- Hangs one side of a removable spray tank on a drone's frame beam.
- Datum: the line where the tank's upright wall crosses the level of the beam's top, at mid-length.
- Tank side: three M4 inserts, 22 mm up, at 0 and ±38 mm along. The tank shrinks unevenly, so the outer two may be off by ±1.4 mm, and the tank's width varies too. The tank bulges outward from 39 mm up.
- Beam side: its flat top reaches from 15 to 40 mm outward. It has two M5 threads, 31 mm out and 20 mm either side of the middle. The operator undoes these by hand.
- Load: 120 N down in a 2 g pull-up with a full tank.
- Spills of crop chemicals.
- 800 a year.

An angle does this job: one leg on the tank, one on the beam. I laser-cut it from 3 mm 5052, which bends without cracking at a 3 mm inner radius, and anodise it against spills. Slots cost nothing extra in the laser, and here they do the fitting.

The upright leg is 32 mm high and stays under the bulge. Its middle hole is round, 4.5 mm, and locates the lug. The outer two are slots of 7.5 x 4.5 mm, which let an M4 screw sit 1.75 mm either way, against the 1.4 mm of scatter. They need washers.

The foot is 40 mm long and ends with the beam's top. Its two slots, 9.5 x 5.5 mm, point outward and give the M5 thumb screws 2.25 mm either way for the tank's width.

The lug is 100 mm long. Even if the whole load acted at the thumb screws, the bend would see 120 × 31 = 3,720 N mm over a 100 x 3 mm section, or 25 MPa.

The model, in build123d:

```python
"""Tank lug. Its slots take up the scatter of the moulded tank: of its width in the foot, and of its inserts' pitch beside the middle screw, which locates it."""

from build123d import *

BEAM_Z = 413
BEAM_H = 60
BEAM_TOP = BEAM_Z + BEAM_H
BOLT_X = 109
COLUMN_X = 78
LUG, LUG_FOOT, LUG_T, LUG_L, LUG_SLOT, LUG_SCREW_Y, LUG_SCREW_Z, THUMB_X, THUMB_Y = 32, 40, 3, 100, (9.5, 5.5), (-38, 0, 38), 495, BOLT_X, 20
LUG_SCREW_SLOT = 7.5
SIDES = (1, -1)
LUG_HOLE_D, LUG_SLOT_X = 4.5, THUMB_X - COLUMN_X

with BuildPart() as lug:
    with BuildSketch(Plane.XZ) as side:
        Polygon((0, 0), (LUG_FOOT, 0), (LUG_FOOT, LUG_T), (LUG_T, LUG_T), (LUG_T, LUG), (0, LUG), align=None)
        for corner, radius in (((0, 0), 2 * LUG_T), ((LUG_T, LUG_T), LUG_T)):
            fillet(side.vertices().sort_by_distance(corner)[0], radius)
    extrude(amount=LUG_L / 2, both=True)
    with BuildSketch():
        with Locations(*[(LUG_SLOT_X, s * THUMB_Y) for s in SIDES]):
            SlotOverall(*LUG_SLOT)
    extrude(amount=LUG_T, mode=Mode.SUBTRACT)
    with BuildSketch(Plane.YZ):
        with Locations((0, LUG_SCREW_Z - BEAM_TOP)):
            Circle(LUG_HOLE_D / 2)
        with Locations(*[(y, LUG_SCREW_Z - BEAM_TOP) for y in LUG_SCREW_Y if y]):
            SlotOverall(LUG_SCREW_SLOT, LUG_HOLE_D)
    extrude(amount=LUG_T, mode=Mode.SUBTRACT)

result = lug.part
```
